Two horizontal 60 kN presses stand on this plate; with x from its centreline and y rearward from the guard's front, in mm, their axes lie at x ±163. Frames flank them at 68 (left) and 38 (right), on M12 screws from below at y 15, 96, 250, 400, 530, 745, 795 and 16 mm dowels at 42, 70, 825, 855 (35 kN of shear on the two at each end); a rib on the left axis repeats the first two screws, and further M12 screws pass at y 124, 28 (left) or 80 (right) off the axes, and on them at 385, 500, 767. At y 643 a cylinder hangs under each axis (40 mm rod, 12 kN on four M12 screws, 144 square); bench bolts are M10 at x ±256, y 60, 450, 835, eye bolts M12 at ±200, −42, centreline M5 screws at 30, 420, 600, hoses cross at 520, and ten are needed yearly.

The frames can carry the press force alone. Once dowelled, though, they share their bending with this plate: the two dowels at each end of a frame pass it 35 kN of shear, which puts 35,000 / (2 x 16 x 15) = 73 MPa on their holes. It also locates the frames and holds the cylinders. That allows plain S235, laser-cut, 15 mm thick.

The cylinder screws settle the thickness. Each pulls 12 / 4 = 3 kN, and 15 mm gives M12 a thread 1.25 diameters long.

The outline is 540 x 955 mm. It leaves 14 mm outside the bench bolts' centres and 28 mm in front of the eye bolts. Each piston rod passes a 48 mm hole, 4 mm clear all round, and the hoses pass an 80 x 70 mm opening with rounded corners.

The M12 screws from below have 13.5 mm holes, so the frames can be shifted into line before they are fixed. The dowel holes are then drilled out to 15.75 mm and reamed together with the frames, 0.03 mm under size for a press fit. The laser cuts the outline, openings and clearance holes; threads and the dowels' pilot holes follow in a jig. The pilots are 14 mm, in plate and frames alike, so that drilling out takes up the 0.75 mm by which a frame can shift.

The part in build123d (millimetres):

```python
"""Base plate. Its centreline lies at x = 26 here, so x is 26 more than in the brief; y is the same, and z = 0 is the underside."""

import math
from collections import namedtuple
from build123d import *

LEG_BACK = 835
PANEL_RAIL_Y = 60
BEARER_Y = (PANEL_RAIL_Y, 450, LEG_BACK)
CENTRE_X, STATION_PITCH = 26, 326
BASE_W, BASE_T, BASE_FRONT = 540, 15, -70
BASE_BACK = 885
BASE_BOLT_X = 256
BASE_BOND_Y = 600  # the base plate's earth screw
LIFT_X = 200
LIFT_Y = -42
WAY_Y, WAY_W, WAY_L = 520, 80, 70  # cable way between the heads
FRAME_SCREW_Y = (15, 96, 250, 400, 530, 745, 795)  # clear of the bench's rails at BEARER_Y, so that a key reaches each from below, through the table top
FRAME_DOWEL_D = 16
FRAME_DOWEL_Y = (42, 70, 825, 855)
PLATE_Y = 108
PLATE_T = 32
PRESS_FIT = 0.03
HEAD_Y = 355
HEAD_SCREW_Y = (30, 145, 412)
CYLINDER_Y = 643
CYLINDER_SCREWS = 144
CYLINDER_ROD = 40
Station = namedtuple("Station", "side x inward plate_w frame_x plate_screws dowel foot_x head_w ram_w cover_w cover_screw_x window_w hood_w slot_x")
LEFT = Station("Left", CENTRE_X - STATION_PITCH / 2, 1, 232, 68, ((103, 7),), (103, -11), 28, 156, 86, 148, 60, 54, 128, 30)
RIGHT = Station("Right", CENTRE_X + STATION_PITCH / 2, -1, 216, 38, ((93, 13), (93, -59)), (71, -71), 80, 122, 63, 104, 43, 36, 96, 25)
STATIONS = (LEFT, RIGHT)
DUCT_SCREW_Y = (30, 420)
UP = (0, 0, 1)
DOWN = (0, 0, -1)
PITCH = {3: 0.5, 4: 0.7, 5: 0.8, 6: 1, 8: 1.25, 10: 1.5, 12: 1.75, 16: 2, 24: 3}
CLEARANCE = {4: 4.5, 5: 5.5, 6: 6.6, 8: 9, 10: 11, 12: 13.5}
COUNTERBORE = {8: (14, 9), 10: (18, 11)}
LEAD_IN = 0.5
DRILL_POINT = 140
Holes = namedtuple("Holes", "name kind d depth way points through pitch pilot countersink point", defaults=(False, None, None, None, DRILL_POINT))


def pilot_of(h):
    """Diameter and depth of the drill that makes, or goes ahead of, a hole."""
    if h.kind == "tap":
        pitch = h.pitch or PITCH[h.d]
        return round(h.d - pitch + 0.01, 1), h.pilot or h.depth + 3 * pitch
    if h.kind == "ream":
        return round(h.d) - 0.25, h.pilot or h.depth + 1.5
    return CLEARANCE[h.d] if h.kind == "sunk" else h.d, h.depth


def hole_section(h):
    """Half section of a hole: radius and depth."""
    r, (pilot, deep) = h.d / 2, pilot_of(h)
    edge = h.countersink / 2 - r if h.countersink else LEAD_IN * (h.kind in ("ream", "bore"))
    wall = [(r + edge, 0), (r, edge), (r, h.depth)] if edge else [(r, 0), (r, h.depth)]
    if h.kind == "sunk":
        d, sink = COUNTERBORE[h.d]
        wall = [(d / 2, 0), (d / 2, sink), (pilot / 2, sink), (pilot / 2, h.depth)]
    if h.through or h.kind in ("flat", "bore"):
        return [(0, 0), *wall, (0, h.depth)]
    below = [(pilot / 2, h.depth), (pilot / 2, deep)] if deep > h.depth else []
    return [(0, 0), *wall, *below, (0, deep + pilot / 2 / math.tan(math.radians(h.point / 2)))]


def outline(points):
    """A sketch through corners (u, v) or (u, v, radius)."""
    with BuildSketch() as sketch:
        with BuildLine():
            Polyline(*[p[:2] for p in points], close=True)
        make_face()
        for u, v, r in [p for p in points if len(p) > 2 and p[2]]:
            fillet(sketch.vertices().sort_by_distance((u, v, 0))[0], r)
    return sketch.sketch


def turned(section):
    """A solid of revolution about z from its half section (radius, z)."""
    with BuildPart() as part:
        revolve(Plane.XZ * outline(section), Axis.Z)
    return part.part


def cut_holes(groups):
    """Cuts the listed holes in the piece that is being built."""
    for h in groups:
        hole = turned(hole_section(h))
        add([Plane(origin=p, z_dir=h.way) * hole for p in h.points], mode=Mode.SUBTRACT)


BASE_BOLTS = [(CENTRE_X + s * BASE_BOLT_X, y) for y in BEARER_Y for s in (-1, 1)]
FRAME_SCREWS = [(st.x + s * st.frame_x, y) for st in STATIONS for s in (-1, 1) for y in FRAME_SCREW_Y] + [(LEFT.x, y) for y in FRAME_SCREW_Y[:2]]
FOOT_SCREWS = [(st.x + s * st.foot_x, PLATE_Y + PLATE_T / 2) for st in STATIONS for s in (-1, 1)]
HEAD_SCREWS = [(st.x, HEAD_Y + y) for st in STATIONS for y in HEAD_SCREW_Y]
FRAME_DOWELS = [(st.x + s * st.frame_x, y) for st in STATIONS for s in (-1, 1) for y in FRAME_DOWEL_Y]
LIFT_THREADS = [(CENTRE_X + s * LIFT_X, LIFT_Y) for s in (-1, 1)]
CYLINDER_BOLTS = [(st.x + a * CYLINDER_SCREWS / 2, CYLINDER_Y + b * CYLINDER_SCREWS / 2) for st in STATIONS for a in (-1, 1) for b in (-1, 1)]
WAY_R = 12
BASE_HOLES = [
    Holes("cylinder screws and eye bolts", "tap", 12, BASE_T, DOWN, [(*p, BASE_T) for p in CYLINDER_BOLTS + LIFT_THREADS], True),
    Holes("frame dowels", "ream", FRAME_DOWEL_D - PRESS_FIT, BASE_T, UP, [(*p, 0) for p in FRAME_DOWELS], True),
    Holes("duct and earth screws", "tap", 5, BASE_T, DOWN, [(CENTRE_X, y, BASE_T) for y in (*DUCT_SCREW_Y, BASE_BOND_Y)], True)]


def base_plate_flat():
    with BuildSketch() as flat:
        with Locations((CENTRE_X, (BASE_FRONT + BASE_BACK) / 2)):
            RectangleRounded(BASE_W, BASE_BACK - BASE_FRONT, 2)
        with Locations((CENTRE_X, WAY_Y)):
            RectangleRounded(WAY_W, WAY_L, WAY_R, mode=Mode.SUBTRACT)
        with Locations(*[(st.x, CYLINDER_Y) for st in STATIONS]):
            Circle(CYLINDER_ROD / 2 + 4, mode=Mode.SUBTRACT)
        with Locations(*FRAME_SCREWS, *FOOT_SCREWS, *HEAD_SCREWS):
            Circle(CLEARANCE[12] / 2, mode=Mode.SUBTRACT)
        with Locations(*BASE_BOLTS):
            Circle(6, mode=Mode.SUBTRACT)
    return flat.sketch


with BuildPart() as plate:
    extrude(base_plate_flat(), BASE_T, UP)
    cut_holes(BASE_HOLES)

result = plate.part
```
